Inside a plasma asher's lower frame, two upright plates carry the electrics and the gas valves. Four bearers, two on each side, hold these plates. Sizes are from the frame's front and from its centre line.

- The bearer runs between two legs, whose facing sides are 25 and 775 mm from the front. The legs begin 242.5 mm from the centre line.
- The plates' side flanges lie against it, 241 mm from the centre line. Each is held by an M5 screw, at 190 and 600 mm.
- A cable duct is held by M4 screws at 285 and 505 mm, on the same level.
- The flange of an outer cover ends 248.5 mm from the centre line and must not touch the bearer.
- Each plate weighs up to 8 kg. The upper two bearers may carry both, which is 40 N a screw.
- The screws are driven from inside, with no loose nuts behind.
- Make 120 a year.

Only 7.5 mm is free between the plates' flanges and the cover's flange, and that decides the section. The bearer is S235 flat bar, 25 x 6 mm, standing on edge and 750 mm long. It leaves 1.5 mm to the cover. An 8 mm bar would touch it.

Its ends butt against the legs, overlapping them by 4.5 of its 6 mm, and are welded there.

Four holes are tapped straight into the bar: M5 for the plates and M4 for the duct. A thickness of 6 mm gives the M5 screws seven full turns, so no nuts are needed. All four holes lie on the middle line, where bending stress is lowest.

On edge the bar is stiff enough. Two loads of 40 N bend it with about 7 N m. At an M5 hole the section modulus is 620 mm³, so the stress is 11 MPa.

All four bearers have the same holes, which allows one drilling jig.

The part in FreeCAD (millimetres):

```python
"""Bearer, drawn lying flat with its middle on the origin.

x runs to the rear, and x = 0 is 400 mm from the frame's front; y points up in the frame.
"""

import FreeCAD as App
import Part
from FreeCAD import Vector

DEPTH = 800
TUBE = 25
SPAN_Y = DEPTH - 2 * TUBE
BEARER_W = 25
BEARER_T = 6
INNER_SCREW = 20
GAS_PANEL_Y = 620
ELECTRICS_Y = 170
TRUNK_SCREWS = (-110, 110)
TRUNK_Y = 395


def holes(d, z0, z1, at):
    return [Part.makeCylinder(d / 2, z1 - z0, Vector(x, y, z0)) for x, y in at]


bearer = Part.makeBox(SPAN_Y, BEARER_W, BEARER_T, Vector(-SPAN_Y / 2, -BEARER_W / 2, -BEARER_T / 2))
screws = holes(5, -BEARER_T, BEARER_T, [(y - DEPTH / 2, 0) for y in (ELECTRICS_Y + INNER_SCREW, GAS_PANEL_Y - INNER_SCREW)])  # M5
screws += holes(4, -BEARER_T, BEARER_T, [(TRUNK_Y + y - DEPTH / 2, 0) for y in TRUNK_SCREWS])  # M4

result = bearer.cut(screws)
Part.show(result)
```
